Needed: the floor of a narrow open towel module that hangs on a bathroom wall, 3,000 a year. It also holds the module's two sides at their distance and closes the lower edge of the back. Sizes are taken forward from the wall and up from the floor's underside.

- The sides are 168 mm apart and 450 mm deep. Each is drilled for two 8 × 35 mm dowels, at 76 and 364 forward and 8 up, which go 24 mm into this part.
- The back panel is 4 mm thick and centred 22 forward. Its lower edge is 10 up, and it runs on 6 mm into each side.
- Towels and bottles weigh up to 5 kg.
- The front edge is seen and gets a 16 mm wide edge strip.
- The air is damp, and wet things may be put down on it.

With 50 N on a 168 mm span, strength hardly matters: 50 × 168 / 4 over a 450 × 16 mm section is about 0.1 MPa. The joints and the edge strip set the thickness. In 16 mm board the dowels lie at mid-thickness, with 4 mm of material above and below them.

I choose melamine-faced MDF, which wipes clean, and cut it to 168 × 450 mm on the router. Its core must be the moisture-resistant grade, MDF.H: the groove and the rear edge stay bare, and ordinary MDF would swell there in the damp. The ends are then bored for two dowels each, 25 mm deep for the 24 mm that enters.

A groove across the top takes the back panel. It is 4.5 mm wide for a 4 mm panel and 6.5 mm deep for the 6 mm that enters, so the panel cannot hold the joint open. Beneath it 9.5 mm of board remains. The groove runs out at both ends, because the panel continues into the sides, and this also makes it a single straight cut.

The model, in CadQuery:

```python
"""Module bottom."""

import cadquery as cq

board = 16
groove_depth = 6.5
groove_play = 0.5
module_w = 200
module_d = 450
module_half = module_w / 2 - board
dowel_d = 8
dowel_in_edge = 24
dowel_ys = (-76, -364)
back_t = 4
back_y = -22
SIDES = (-1, 1)  # left, right

panel = cq.Workplane("XY", origin=(0, -module_d, 0)).box(
    2 * module_half, module_d, board, centered=(True, False, False)
)

groove = (
    cq.Workplane("XY", origin=(0, back_y, board))
    .rect(module_w, back_t + groove_play)
    .extrude(-groove_depth)
)
panel = panel.cut(groove)

for s in SIDES:
    dowel_holes = (
        cq.Workplane("YZ", origin=(s * module_half, 0, 0))
        .pushPoints([(y, board / 2) for y in dowel_ys])
        .circle(dowel_d / 2)
        .extrude(-s * (dowel_in_edge + 1))
    )
    panel = panel.cut(dowel_holes)

result = panel
```
